A pool robot's lid and basket are lifted by this folding handle, which also locks the lid. Datum: floor, midway between the axles; x left, y rear, z up, mm.
- Turns on two 6 mm pins at y -35, z 264, between lid faces at x 94.5 and 106 on each side. A rubber ring of 6 x 1.5 on each pin, near x 104, should hold it at any angle.
- Folds to the rear over the lid's top, about z 283 in the middle, and stands upright after 90 degrees against lid faces at y -51.5. Folded, its cross bar lies outside x 44 in a bed 2 mm deep in that top, and its arms lie in slots through it.
- Folded, it holds the lid down by body pegs at y -35: 3.8 wide, underside z 245, from x 102.5 outward. Raised, it lets go.
- Folded, it clears a nozzle hood 88 wide that rises from z 283 at y 45 to z 301 at y 58.
- Lifts 40 N upright, with wet hands. Sun and chlorine. 10,000 yearly.

The hand pulls at the arch, about 35 mm off the pivots' line, so under the 40 N the handle leans back some 27 degrees and the arms bend a little: about 240 N mm each where they are thinnest, 9.7 x 3.7 mm, or 11 MPa against some 40 for ASA. So they can be light: channels open below, with walls of 2.4 and 3 mm. They widen toward the pivots, where the hooks sit. The cross bar joins them, and its middle arches to z 314 to clear the nozzle; ribs stiffen the arch from inside.

The lock costs no extra piece. Each arm's outer wall ends in a hook curved round the pivot at 19.3 mm. Folded, it lies 0.3 mm under the peg and overlaps it by about 3 mm; raising the handle swings it clear. A bevel leads it in.

The pivot bore is 6.25 mm, with a seat of 8.3 mm for the rubber ring, which is squeezed by 22% and gives the friction. A round pad on each arm meets the lid at 90 degrees. ASA suits the sun, and injection moulding forms the hooks and bores with a slide at each side.

CAD program (CadQuery, mm):

```python
"""Handle."""

import cadquery as cq
from math import radians, sqrt, tan

WALL = 2.4
DRAFT = 0.7
LEAN = tan(radians(DRAFT))
SQUEEZE = 0.22  # of an O-ring
SIDES = (1, -1)
PROFILE = [
    ((-181, 100), (124, -165, 100)),
    ((-180, 124), (123.5, -164.5, 123)),
    ((-178, 149), (123, -163.5, 147)),
    ((-174, 175), (122.5, -161, 171)),
    ((-166, 202), (122, -155.5, 196)),
    ((-153, 227), (121, -144, 220)),
    ((-137, 245), (120, -129, 238)),
    ((-117, 258), (119, -111, 250)),
    ((-77, 272), (118, -74, 264)),
    ((-18, 280), (117.5, -17, 272)),
    ((30, 281), (117.5, 30, 273)),
    ((72, 279), (117, 70, 271)),
    ((113, 270), (112, 109, 263)),
    ((144, 253), (107, 137, 248)),
    ((160, 228), (104, 150, 226)),
    ((165, 198), (103, 153, 198)),
    ((167, 155), (103, 154, 155)),
    ((169, 100), (103, 155, 100)),
]
SIDE_X = 136
RIM_Z = 245
PIVOT, PIVOT_D, KNUCKLE_R, CHEEKS = (-35, 264), 6, 13, (2.4, 3)  # the last: the inner and the outer wall of an arm
PIVOT_CORD = 1.5
HOOK_PLAY, HOOK_T = 0.3, 4.7  # under the pegs that lock the lid
ARM_IN, ARM_OUT, HANDLE_TOP, HANDLE_UNDER, HANDLE_EDGE = 95, 105.5, -4.5, -0.8, 1.3
ARM_BEND, ARM_END = -17, 19  # y from which the arms draw together, and at which their walls have run out
ARM_SWEEP = [(5, -6.2), (14, -1.5), (28, 5.5), (44, 10.5), (ARM_END - PIVOT[0], 13)]  # their lower edge, from the pivot
CROSS_BAR = ([(93, 27), (46, 32), (0, 36)], [(102, 48), (58, 54), (0, 63)])  # its front and its rear edge
BOW = ((30, 44, 302), (65, 62, 315))  # y, half width and top of the handle's arch
BOW_FOOT = 286
STOP_H = 16.5
STOP_W = 4.5


def prism(wire, amount, taper=DRAFT):
    """A closed outline drawn out along z; it narrows by the taper."""
    top = wire.offset2D(-amount * tan(radians(taper)), "intersection")[0].translate(cq.Vector(0, 0, amount))
    return cq.Workplane(obj=cq.Solid.makeLoft([wire, top], True))


def skin(inset):
    """The body's form `inset` further in: a crowned band from front to rear, between two flat sides."""
    steps = [0.0]
    for a, b in zip(PROFILE, PROFILE[1:]):
        steps.append(steps[-1] + (cq.Vector(*a[1]) - cq.Vector(*b[1])).Length)
    last = len(PROFILE) - 1
    middles, creases = [], []
    for k, (middle, crease) in enumerate(PROFILE):
        way = (cq.Vector(0, *PROFILE[min(k + 1, last)][0]) - cq.Vector(0, *PROFILE[max(k - 1, 0)][0])).normalized()
        inward = cq.Vector(0, way.z, -way.y if 0 < k < last else 0)
        middles.append(cq.Vector(0, *middle) + inward * inset)
        creases.append(cq.Vector(*crease) + inward * inset - cq.Vector(0.4 * inset, 0, 0))
    ends = [cq.Vector(SIDE_X, p.y, p.z) for p in creases]

    def ring(points, side=1):
        points = [cq.Vector(side * p.x, p.y, p.z) for p in points]
        return cq.Wire.assembleEdges([cq.Edge.makeSpline(points, parameters=steps), cq.Edge.makeLine(points[-1], points[0])])

    faces = list(cq.Solid.makeLoft([ring(creases, -1), ring(middles), ring(creases)]).Faces())
    for s in SIDES:
        faces += cq.Face.makeRuledSurface(ring(creases, s), ring(ends, s)).Faces()
        faces.append(cq.Face.makeFromWires(ring(ends, s)))
    return cq.Workplane(obj=cq.Solid.makeSolid(cq.Shell.makeShell(faces)).fix())


def handle_plan(grow):
    """The handle seen from above: two arms that widen toward their pivots, and a nearly straight cross bar."""
    (front, rear), nose = CROSS_BAR, PIVOT[0] - KNUCKLE_R - 1
    half = [front[1], front[0], (ARM_IN, ARM_BEND), (ARM_IN, nose), (ARM_OUT, nose), (ARM_OUT, ARM_BEND), rear[0], rear[1]]
    other = [(-x, y) for x, y in reversed(half)]
    outline = (
        cq.Workplane(origin=(0, 0, RIM_Z - 7))
        .polyline(half)
        .threePointArc(rear[2], other[0])
        .polyline(other)
        .threePointArc(front[2], half[0])
        .close()
        .val()
    )
    corners = [v for v in outline.Vertices() if abs(v.X) > 90 and v.Y > 0]
    return outline.fillet2D(10, corners).offset2D(grow, "intersection")[0]


def bow(inset):
    """The arch in the middle of the handle, which flares toward the nozzle."""
    wires = []
    for y, half, top in BOW:
        r = (half**2 + (top - BOW_FOOT) ** 2) / (2 * (top - BOW_FOOT))
        foot = BOW_FOOT - 11
        wide = sqrt((r - inset) ** 2 - (foot - top + r) ** 2)
        a, b = cq.Vector(wide, y, foot), cq.Vector(-wide, y, foot)
        arc = cq.Edge.makeThreePointArc(a, cq.Vector(0, y, top - inset), b)
        wires.append(cq.Wire.assembleEdges([arc, cq.Edge.makeLine(b, a)]))
    return cq.Workplane(obj=cq.Solid.makeLoft(wires, True))


def pivot_bore(side, d, start):
    return cq.Workplane("YZ", origin=(side * start, *PIVOT)).circle(d / 2).extrude(side * 90)


ARM_PLANE = cq.Plane((-130, *PIVOT), (0, 1, 0), (1, 0, 0))


def arm_prism(*points):
    """A polygon in the arms' side view, drawn out across both arms."""
    return cq.Workplane(ARM_PLANE).polyline(points).close().extrude(260)


def under_arms():
    """All that lies under the arms' lower edge, which sweeps down to the knuckles."""
    return (
        cq.Workplane(ARM_PLANE)
        .spline(ARM_SWEEP)
        .lineTo(ARM_SWEEP[-1][0] + 5, 60)
        .lineTo(160, 60)
        .lineTo(160, -60)
        .lineTo(-60, -60)
        .lineTo(-60, 0)
        .lineTo(-KNUCKLE_R, 0)
        .lineTo(-5, -6.2)
        .threePointArc((0, -8), ARM_SWEEP[0])
        .close()
        .extrude(260)
    )


def ahead_of_knuckles():
    return (
        cq.Workplane(ARM_PLANE)
        .moveTo(-KNUCKLE_R, -0.5)
        .threePointArc((-10.4, 7.8), (-3, 14.5))
        .lineTo(-3, 30)
        .lineTo(-40, 30)
        .lineTo(-40, -0.5)
        .close()
        .extrude(260)
    )


def arm_channel():
    """The hollow under an arm, between its two walls."""
    (inner, outer), end = CHEEKS, ARM_END - 7
    drawn = [a + (b[0] - a) * (end - ARM_BEND) / (b[1] - ARM_BEND) for a, b in ((ARM_IN, CROSS_BAR[0][0]), (ARM_OUT, CROSS_BAR[1][0]))]
    plan = [(ARM_IN + inner, PIVOT[0] - 20), (ARM_OUT - outer, PIVOT[0] - 20), (ARM_OUT - outer, ARM_BEND), (drawn[1] - inner, end),
        (drawn[0] + inner, end), (ARM_IN + inner, ARM_BEND)]
    outline = cq.Wire.makePolygon([cq.Vector(x, y, RIM_Z - 7) for x, y in plan], close=True)
    return (
        arm_prism((-11, -40), (60, -40), (60, 13), (15, 11.7), (-3, 9.8), (-8, 6.5), (-10.5, 0))
        .edges("|X")
        .filter(lambda e: 1 < e.Center().z - PIVOT[1] < 11)
        .fillet(5)
        .intersect(prism(outline, 50, 0.55))
    )


def hooks():
    """The outer wall of each arm ends in a hook, which lies under the body's peg when the handle is folded and inside the lid's outer wall when it is raised."""
    reach = PIVOT[1] - RIM_Z + HOOK_PLAY
    hollow = cq.Workplane(ARM_PLANE).circle(reach).extrude(260).cut(arm_prism((4, 0), (4, -30), (14, -30), (14, 0)))
    between = cq.Workplane().box(2 * (ARM_OUT - CHEEKS[1] - 2), 100, 100).translate((0, -50, 250))
    return (
        cq.Workplane(ARM_PLANE)
        .circle(reach + HOOK_T)
        .extrude(260)
        .intersect(arm_prism((-4, 0), (-4, -30), (8.5, -30), (12, 0)))
        .cut(hollow)
        .cut(arm_prism((-4.5, 1 - reach), (-4.5, -1.8 - reach), (0, 0.2 - reach)))  # its lead-in
        .cut(between)
    )


def stop_pad():
    """The round pad on the left arm that meets the lid when the handle stands upright."""
    return (
        cq.Workplane("YZ", origin=(ARM_IN + 0.4, *PIVOT))
        .moveTo(0, 12.5)
        .threePointArc((2.6, 15.4), (6, STOP_H))
        .lineTo(12, STOP_H)
        .threePointArc((17, 15.7), (21, 13.5))
        .close()
        .extrude(STOP_W)
    )


plan = prism(handle_plan(0.25), 85)

flare = 2 * LEAN * 35
rib = (
    cq.Workplane(origin=(0, 37, 280))
    .rect(1.2, 24)
    .workplane(offset=35)
    .rect(1.2 + flare, 24 + flare)
    .loft(ruled=True)
)
rib_zone = bow(1).cut(bow(4.8)).intersect(plan)
channel = arm_channel()
pad = stop_pad()

handle = (
    plan.intersect(skin(HANDLE_TOP))
    .faces(">Z")
    .edges()
    .fillet(HANDLE_EDGE)
    .union(plan.intersect(bow(0)))
    .cut(skin(HANDLE_UNDER).intersect(under_arms()).cut(hooks()))
    .cut(bow(WALL + 0.2))
    .cut(ahead_of_knuckles())
    .cut(channel)
    .cut(channel.mirror("YZ"))
)
for x in range(-35, 36, 7):
    handle = handle.union(rib.translate((x, 0, 0)).intersect(rib_zone))
handle = handle.union(pad).union(pad.mirror("YZ"))
for s in SIDES:
    handle = handle.cut(pivot_bore(s, PIVOT_D + 0.25, ARM_IN - 1))
    handle = handle.cut(pivot_bore(s, PIVOT_D + 2 * (1 - SQUEEZE) * PIVOT_CORD, ARM_OUT - 2))  # the friction rings' seats

result = handle
```
